We need a screw that does two jobs at the corner of an air cylinder. It clamps a die-cast aluminium end cap to the barrel, and it gives the customer an M6 thread for mounting the cylinder.

Measure from the cap's outer face. The hole is 9.9 mm wide there and narrows evenly to 9.0 mm at a flat seat 23.5 mm down. A 6.5 mm hole runs on through the last 4.5 mm of cap, into an M6 thread in the barrel, 17 mm deep. The customer's M6 screw comes in from outside, up to 16 mm below the face. Nothing may stand above the face.

Air pulls with 241 N per screw at 12 bar, 362 N at proof and about 500 N in short cushion peaks. The screw is tightened from outside to 4 N m with a common key, and the cast seat should stay below 160 MPa. Quantity: 400,000 a year.

Both threads share one axis, so the mounting thread goes inside a long head. At 400,000 a year I cold-head 23MnB4, roll the outer thread, drill and tap the inner one, then harden and zinc-plate.

The head is 23 mm long and ends 0.5 mm below the face. Its crown is 9.2 mm wide, but the hole narrows to 9.0 mm, so the rest is 8.6 mm. On the seat that leaves 24.9 mm². A torque of 4 N m gives about 3.3 kN, or 134 MPa, and at most 154 MPa in the cushion peaks.

The twelve-point socket takes a 6 mm hexagon key. It is 6.1 mm across flats, so the customer's M6 screw passes through it. The socket is 4 mm deep, and 12 mm of thread follows, down to 16.5 mm below the face.

The shank is 18.5 mm long: 4.5 mm through the cap and 14 mm into the barrel. A 0.25 mm radius under the head eases the stress there.

The model, in FreeCAD:

```python
"""Cap screw. z = 0 is the underside of the head, on the seat 23.5 mm below the cap's outer face; +z points out of the cap."""

import math

import FreeCAD as App
import Part
from FreeCAD import Vector

MOUNT_D = 6
MOUNT_PITCH = 1
MOUNT_DEPTH = 16
TAP_LEAD, TAP_ROOM = 2, 1.5  # a bottoming tap runs on past the full thread, and the drill past the tap
HEAD_SEAT_L = 23.5
HEAD_D, HEAD_R, SOCKET_AF, SOCKET_DEPTH = 9.2, 0.6, 6.1, 4  # for a 6 mm hexagon key, ISO 2936
HEAD_SUNK, HEAD_ROOT = 0.5, 0.25  # the head stays below the mounting face
CROWN_L, CROWN_TAPER, WAISTED_D = 5, 1, 8.6  # below its crown the head is slimmer, to leave the cap a wall beside the port
SHANK_L = 18.5
SHANK_TIP = 0.8
HEAD_L, MOUNT_TAP_DEPTH = HEAD_SEAT_L - HEAD_SUNK, MOUNT_DEPTH + TAP_LEAD


def slope(degrees):
    return math.tan(math.radians(degrees))


def cylinder(d, start, end):
    """A round feature on the z axis."""
    return Part.makeCylinder(d / 2, end - start, Vector(0, 0, start))


def cone(d_low, d_high, low, high):
    return Part.makeCone(d_low / 2, d_high / 2, high - low, Vector(0, 0, low))


def drilled(d, depth, mouth=0.0):
    """A hole down from z = mouth that ends in a 118 degree drill point."""
    point = cone(0, d, mouth - depth - d / 2 / slope(59), mouth - depth)
    return cylinder(d, mouth - depth, mouth).fuse(point)


def rim(shape, d, z):
    """The round edges of diameter d at height z."""
    return [e for e in shape.Edges if isinstance(e.Curve, Part.Circle)
            and abs(e.Curve.Radius - d / 2) + abs(e.Curve.Center.z - z) < 0.001]


def socket_section(z):
    """Twelve points: two hexagons, 30 degrees apart."""
    points = []
    for i in range(24):
        # corners of the hexagons alternate with the crossings of their sides
        r = SOCKET_AF / 2 / math.cos(math.radians(15 if i % 2 else 30))
        a = math.radians(15 * i)
        points.append(Vector(r * math.cos(a), r * math.sin(a), z))
    return Part.Face(Part.makePolygon(points + points[:1]))


screw = cylinder(WAISTED_D, 0, HEAD_L - CROWN_L - CROWN_TAPER).multiFuse([
    cone(WAISTED_D, HEAD_D, HEAD_L - CROWN_L - CROWN_TAPER, HEAD_L - CROWN_L),
    cylinder(HEAD_D, HEAD_L - CROWN_L, HEAD_L),
]).removeSplitter()
screw = screw.makeFillet(HEAD_R, rim(screw, HEAD_D, HEAD_L))
screw = screw.fuse(cylinder(MOUNT_D, -SHANK_L, 0)).removeSplitter()
screw = screw.makeFillet(HEAD_ROOT, rim(screw, MOUNT_D, 0))
screw = screw.makeChamfer(SHANK_TIP, rim(screw, MOUNT_D, -SHANK_L))
screw = screw.cut(socket_section(HEAD_L).extrude(Vector(0, 0, -SOCKET_DEPTH)))
screw = screw.cut(cylinder(MOUNT_D, HEAD_L - MOUNT_TAP_DEPTH, HEAD_L))
screw = screw.cut(drilled(MOUNT_D - MOUNT_PITCH, MOUNT_TAP_DEPTH + TAP_ROOM, HEAD_L))

result = screw.removeSplitter()
Part.show(result)
```
